The right wall of a benchtop gluing robot's base: 480 mm long, 118 high, 26 between outer and inner face. 300 a year, for workshops. Datum: front lower outer corner; y back, z up, in mm.

- Inner face, four cross members: M6 screws from outside at y 20±10 and 425±10 (z 10), 130±10 and 350±10 (z 92); a 4 mm dowel midway in each pair.
- Outer face, a column lying flat from y 370 back: M6 at y 385 and 455, z 10 and 92; pressed 4 mm dowels at y 400, z 24 and y 445, z 104. It may bring 125 N sideways at z 426.
- Deck sheet, 1.5 thick, underside z 114.5, held along the inner face.
- Console end: M3 at y 7, z 32 and 72.
- Rear panel: M4, 16 inward, z 10 and 92.
- Air brackets: M4 at y 48, 72, 243, 267; 10 mm tube holes at y 100, 293; all z 74.
- Inner cable duct: M3 at y 87, 287, z 47.

One section serves the whole length, so I extrude it in 6063-T6, saw it and drill it.

Screw heads must lie below the outer face, because the column covers some of them. Two T-slots at z 10 and 92, 6.5 deep, take the 6 mm high M6 heads; only their 2 mm lips are opened to 10.5. Behind each slot an 11 mm high band stays solid. It carries the cross members' screws, the column's M6 threads and, at the rear end, the panel's M4.

If this column took the whole side force, its upper screw pair would see 125 × 416 / 82 = 634 N, little for two M6 threads in solid aluminium.

Elsewhere the wall is hollow. The outer wall is 5 mm, enough thread for the M3 and M4 screws and a seat for the dowels; the inner skin is 2.5. A groove 4 deep and 1.9 high leaves the deck 0.4 of play. A third T-slot runs along the top.

CAD program (FreeCAD, mm):

```python
"""Right side."""

import math

import FreeCAD as App
import Part
from FreeCAD import Vector

FOOT_H = 24
BASE_HALF, BASE_L, BASE_H = 232, 480, 118
SIDE_W, SIDE_WALL, SIDE_SKIN = 26, 5, 2.5
SLOT_MOUTH, SLOT_LIP, SLOT_W, SLOT_D = 6.2, 2, 11, 6.5  # T-slot, 4.5 deep behind its lip: for thin M6 nuts (3.2 high), not ordinary ones
TOP_SLOT = 14  # from the outer face
PANEL_T = 2
FLOOR_Z = FOOT_H + PANEL_T
DECK_T = 1.5
DECK_Z = 138.5
DECK_GROOVE = 4
DECK_PLAY = 0.2
BAR_H = 16
BAR_SCREWS = 10
LOW_BARS, HIGH_BARS = (20, 425), (130, 350)
LOW_Z, HIGH_Z = FLOOR_Z + BAR_H / 2, 116
REAR_SCREW_X = 216
CHEEK_SCREWS = [(7, 56), (7, 96)]
DUCT_Y = 187
DUCT_Z = 71
DUCT_SCREWS = 200
REGULATORS_Y = (60, 255)
PORT_Z = 98
BRACKET_SCREWS = 24
AIR_HOLES_Y, AIR_HOLE_D = (REGULATORS_Y[0] + 40, REGULATORS_Y[1] + 38), 10
COLUMN_BOLTS_Y = (385, 455)
COLUMN_DOWELS = [(400, 48), (445, 128)]
RIGHT, LEFT, FRONT = Vector(1, 0, 0), Vector(-1, 0, 0), Vector(0, -1, 0)
PITCH = {3: 0.5, 4: 0.7, 5: 0.8, 6: 1, 8: 1.25}
CLEAR = {3: 3.4, 4: 4.5, 5: 5.5, 6: 6.6}
SUNK = {3: (6.2, 3.5), 4: (8, 4.5), 5: (9.5, 5.3), 6: (10.5, 6.5)}  # counterbores for ISO 4762 heads
POINT = 0.5 / math.tan(math.radians(59))  # a twist drill's point, in diameters
DOWEL_TIGHT = 3.98
DOWEL_FIT = 4.05


def drill(points, way, d, depth):
    return [Part.makeCylinder(d / 2, depth, Vector(*p), way) for p in points]


def tap(points, way, m, depth):
    """A blind thread; its core hole runs three pitches further."""
    core, deep = m - PITCH[m], depth + 3 * PITCH[m]
    tips = [Part.makeCone(core / 2, 0, POINT * core, Vector(*p) + way * deep, way) for p in points]
    return drill(points, way, m, depth) + drill(points, way, core, deep) + tips


def strip(x0, x1, z0, z1):
    """A bar over the whole length, by the edges of its section."""
    return Part.makeBox(x1 - x0, BASE_L, z1 - z0, Vector(x0, 0, z0))


def side_profile():
    """x from the outer face inward, z up from the underside."""
    low, high, deck = LOW_Z - FOOT_H, HIGH_Z - FOOT_H, DECK_Z - FOOT_H
    inner, web = SIDE_W - SIDE_SKIN, SLOT_D + SIDE_SKIN
    body = strip(0, SIDE_W, 0, BASE_H)
    body = body.makeFillet(1, [e for e in body.Edges if e.Length > BASE_L - 1])
    cuts = []
    for z in (low, high):
        cuts.append(strip(0, SLOT_LIP, z - SLOT_MOUTH / 2, z + SLOT_MOUTH / 2))
        cuts.append(strip(SLOT_LIP, SLOT_D, z - SLOT_W / 2, z + SLOT_W / 2))
    cuts += [
        strip(TOP_SLOT - SLOT_MOUTH / 2, TOP_SLOT + SLOT_MOUTH / 2, BASE_H - SLOT_LIP, BASE_H),
        strip(TOP_SLOT - SLOT_W / 2, TOP_SLOT + SLOT_W / 2, BASE_H - SLOT_D, BASE_H - SLOT_LIP),
        strip(SIDE_W - DECK_GROOVE, SIDE_W, deck, deck + DECK_T + 2 * DECK_PLAY),
        # chambers
        strip(SIDE_WALL, inner, low + 8, high - 8),
        strip(web, inner, low + 5.5, high - 5.5),
        strip(SIDE_WALL, inner, high + 8, BASE_H - web),
        strip(web, inner, high + 5.5, high + 8),
        strip(web, inner, 0, low - 5.5),
    ]
    for c in cuts:
        body = body.cut(c)
    return body.removeSplitter()


BARS = [(y, z) for ys, z in ((LOW_BARS, LOW_Z), (HIGH_BARS, HIGH_Z)) for y in ys]
BAR_BOLTS = [(y + s * BAR_SCREWS, z) for y, z in BARS for s in (-1, 1)]
COLUMN_BOLTS = [(y, z) for y in COLUMN_BOLTS_Y for z in (LOW_Z, HIGH_Z)]
BRACKET_BOLTS = [(y + s * BRACKET_SCREWS / 2, PORT_Z) for y in REGULATORS_Y for s in (-1, 1)]


def face(holes, x=0):
    return [(x, y, z - FOOT_H) for y, z in holes]


def side_features():
    """What both sides share, drawn as the left one."""
    holes = drill(face(BAR_BOLTS), RIGHT, CLEAR[6], SIDE_W)
    holes += drill(face(BAR_BOLTS), RIGHT, SUNK[6][0], SLOT_LIP)
    holes += drill(face(COLUMN_BOLTS, SLOT_D), RIGHT, 6, SIDE_W)
    holes += drill(face(BARS, SLOT_D), RIGHT, DOWEL_FIT, SIDE_W)
    holes += drill(face(COLUMN_DOWELS), RIGHT, DOWEL_TIGHT, SIDE_WALL)
    holes += drill(face(CHEEK_SCREWS), RIGHT, 3, SIDE_WALL)
    holes += tap([(BASE_HALF - REAR_SCREW_X, BASE_L, z - FOOT_H) for z in (LOW_Z, HIGH_Z)], FRONT, 4, 10)
    side = side_profile()
    for hole in holes:
        side = side.cut(hole)
    return side


def make_right_side():
    side = side_features()
    holes = drill(face(BRACKET_BOLTS), RIGHT, 4, SIDE_WALL)
    holes += drill([(0, y, PORT_Z - FOOT_H) for y in AIR_HOLES_Y], RIGHT, AIR_HOLE_D, SIDE_W)
    holes += drill([(SIDE_W, DUCT_Y + s * DUCT_SCREWS / 2, DUCT_Z - FOOT_H) for s in (-1, 1)], LEFT, 3, SIDE_SKIN)
    for hole in holes:
        side = side.cut(hole)
    return side.removeSplitter().mirror(Vector(0, 0, 0), RIGHT)


result = make_right_side()
Part.show(result)
```
